- Front and both sides of a truck's battery bay, welded to a floor below and a bulkhead behind.
- Datum: the bay's middle and the floor's top. The bulkhead is at x −175, the bay's front at x 175, its sides at y ±580.
- Battery: 304 x 794 on plan and 580 high, on feet that reach y ±440; lifted in from above.
- A lid closes the bay, with its underside at z 673. It is screwed to two ledges welded inside the side walls.
- Left side: a charging block, 130 x 80 with 8 mm corners, comes through at (0, 202). Its flange takes M4 screws at 154 x 90.
- Left side: an isolator with a 50 mm neck at (−100, 492), screwed from outside with M5 at 56 x 56.
- Knocks from pallets are possible.
- 120 a year.

Three walls from one sheet save two corner welds and leave clean outer corners, so I fold a U that opens to the bulkhead. It is 4 mm S235, laser-cut with all its openings while flat, and bent twice with an inside radius of 4.

Four millimetres holds the charging block's M4 screws directly, with more than five turns, so that side needs no nuts. Inside, it leaves 19 mm between the front wall and the battery, enough to lower the battery in.

The charging window is 131 x 81, half a millimetre clear all round. The isolator gets a 51 mm hole and four clearance holes, because its threads are in its own body.

The wall is 673 high, so the lid rests on its top edge. Cut edges are broken 0.3 before painting, since hands reach over them to the battery.

The part in FreeCAD (millimetres):

```python
"""Bay wall."""

import FreeCAD as App
import Part
from FreeCAD import Vector

BODY_Y = 580  # half the width of frame and legs
BULK_X = 635
BULK_T = 10
BULK_FRONT = BULK_X + BULK_T
CHANNEL = (160, 60, 18)  # depth, flange, wall of reach channels and outer rails
AXLE_Z = 150
SHELL_T = 8
LEG_TOP = AXLE_Z + CHANNEL[0] / 2 + SHELL_T
BAY_END, BAY_TOP, BAY_T, BAY_FLOOR_T = 995, 925, 4, 10
BAY_X, BAY_Z = (BULK_FRONT + BAY_END) / 2, LEG_TOP + BAY_FLOOR_T
CHARGE_Z = 450
CHARGE_BOSS = (130, 80)
CHARGE_BOLTS = (154, 90)
BLOCK_R = 8
ISOLATOR_X, ISOLATOR_Z, ISOLATOR_NECK, ISOLATOR_BOLTS = 720, 740, 50, 56  # on the left wall
EDGE_BREAK = 0.3
LEFT = Vector(0, 1, 0)
CLEAR = {3: 3.4, 4: 4.5, 5: 5.5, 6: 6.6, 8: 9, 10: 11, 12: 13.5, 16: 17.5, 20: 22}


def grid(width, height):
    return [(u * width / 2, v * height / 2) for u in (-1, 1) for v in (-1, 1)]


def holes(d, depth, way, points):
    """Holes into a face that looks along way."""
    return [Part.makeCylinder(d / 2, depth, Vector(*p), way * -1) for p in points]


def front_uprights(shape, height):
    """The full-height vertical edges at the front, where the sheet is bent."""
    return [e for e in shape.Edges if e.BoundBox.ZLength > height - 0.1 and e.CenterOfMass.x > 0]


edge = EDGE_BREAK

x = BAY_END - BAY_X
height = BAY_TOP - BAY_T - BAY_Z

# folded sheet, open to the rear
outer = Part.makeBox(2 * x, 2 * BODY_Y, height, Vector(-x, -BODY_Y, 0))
outer = outer.makeFillet(2 * BAY_T, front_uprights(outer, height))
inner = Part.makeBox(2 * x - BAY_T, 2 * (BODY_Y - BAY_T), height, Vector(-x, -BODY_Y + BAY_T, 0))
inner = inner.makeFillet(BAY_T, front_uprights(inner, height))
part = outer.cut(inner)

# window for the charging contacts
width, tall = CHARGE_BOSS[0] + 1, CHARGE_BOSS[1] + 1
window = Part.makeBox(width, BAY_T, tall, Vector(-width / 2, BODY_Y - BAY_T, CHARGE_Z - BAY_Z - tall / 2))
window = window.makeFillet(BLOCK_R, [e for e in window.Edges if e.BoundBox.YLength > BAY_T / 2])

cuts = [window]
cuts += holes(4, BAY_T, LEFT, [(u, BODY_Y, CHARGE_Z - BAY_Z + v) for u, v in grid(*CHARGE_BOLTS)])
cuts += holes(ISOLATOR_NECK + 1, BAY_T, LEFT, [(ISOLATOR_X - BAY_X, BODY_Y, ISOLATOR_Z - BAY_Z)])
cuts += holes(CLEAR[5], BAY_T, LEFT, [(ISOLATOR_X - BAY_X + u, BODY_Y, ISOLATOR_Z - BAY_Z + v) for u, v in grid(ISOLATOR_BOLTS, ISOLATOR_BOLTS)])
part = part.cut(cuts).Solids[0]

# break the cut edges on both faces: all but the bend lines and the edges through the thickness
bend_lines = front_uprights(part, height)
cut_edges = [e for e in part.Edges if e.Length > BAY_T + 0.1 and not any(e.isSame(b) for b in bend_lines)]
part = part.makeChamfer(edge, cut_edges)

result = part
Part.show(result)
```
